The crankshaft of a 1,800 rpm diesel drives a single-bearing alternator and carries the front of its rotor through two identical plates clamped face to face, which must pass 336 N·m, 370 at peak, and yield to small angular errors between the shafts. On the common axis, the flywheel offers a 352.4 mm recess, with a seat from 280 mm diameter outward and eight M10 threads on a 333.4 mm circle; the rotor offers a 60.04 mm shaft nose and a hub face of 158 mm diameter with six M12 threads on a 126 mm circle. The rotor must run true in a 1.5 mm air gap, and 2,400 plates are needed a year.

The plates must be stiff in twist and soft in bending. Bending stiffness goes with the cube of thickness, so two 1.5 mm discs are a quarter as stiff as one of 3 mm and carry the same torque. About 60 mm of free disc between hub and flywheel seat does the flexing.

Any misalignment bends the discs once a turn, 108,000 times an hour, so I use hardened spring steel. Torque hardly loads it: between the hub bolts, 370 N·m at 63 mm radius acts on 321 × 3 mm, about 6 MPa.

The discs are cut from strip by laser, then rim and bore are ground in a stack and the steel is blackened. The rim is 352.3 mm and the bore 60.07 mm. Their play lets the rotor sit at most 0.05 + 0.015 mm off centre, little against a 1.5 mm gap. The bolt holes, 11 and 12.5 mm, are clearance holes and leave the centring to rim and bore.

The model, in FreeCAD:

```python
"""Drive disc."""

import math
import FreeCAD as App
import Part
from FreeCAD import Vector

CLEAR = {4: 4.5, 5: 5.5, 6: 7, 8: 9, 10: 11, 12: 13.5, 16: 18}
DISC_D, DISC_CIRCLE = 352.4, 333.4  # SAE 11.5 flywheel
DISC_T = 1.5
HUB_CIRCLE = 126
PILOT_PLAY = 0.1
SHRINK = 0.04  # interference of what is pressed on the shaft
SEATS = {"hub": (60, 35)}  # diameter, where it ends
DISC_BORE = SEATS["hub"][0] + SHRINK + 0.03


def ring_of(circle, count, start=0):
    angles = [math.radians(start + 360 * k / count) for k in range(count)]
    return [Vector(circle / 2 * math.cos(a), circle / 2 * math.sin(a), 0) for a in angles]


DISC_BOLTS = ring_of(DISC_CIRCLE, 8)
HUB_BOLTS = ring_of(HUB_CIRCLE, 6)


def sleeve(d, bore, z0, z1):
    outer = Part.makeCylinder(d / 2, z1 - z0, Vector(0, 0, z0))
    inner = Part.makeCylinder(bore / 2, z1 - z0 + 2, Vector(0, 0, z0 - 1))
    return outer.cut(inner)


def holes(fasteners, d):
    """Cutters for the fasteners' holes, right through the disc."""
    return [Part.makeCylinder(d / 2, DISC_T + 2, p - Vector(0, 0, 1)) for p in fasteners]


stock = 0

part = sleeve(DISC_D - PILOT_PLAY + 2 * stock, DISC_BORE - 2 * stock, 0, DISC_T)  # SAE 11.5 disc
part = part.cut(holes(DISC_BOLTS, CLEAR[10]) + holes(HUB_BOLTS, 12.5))

result = part
Part.show(result)
```
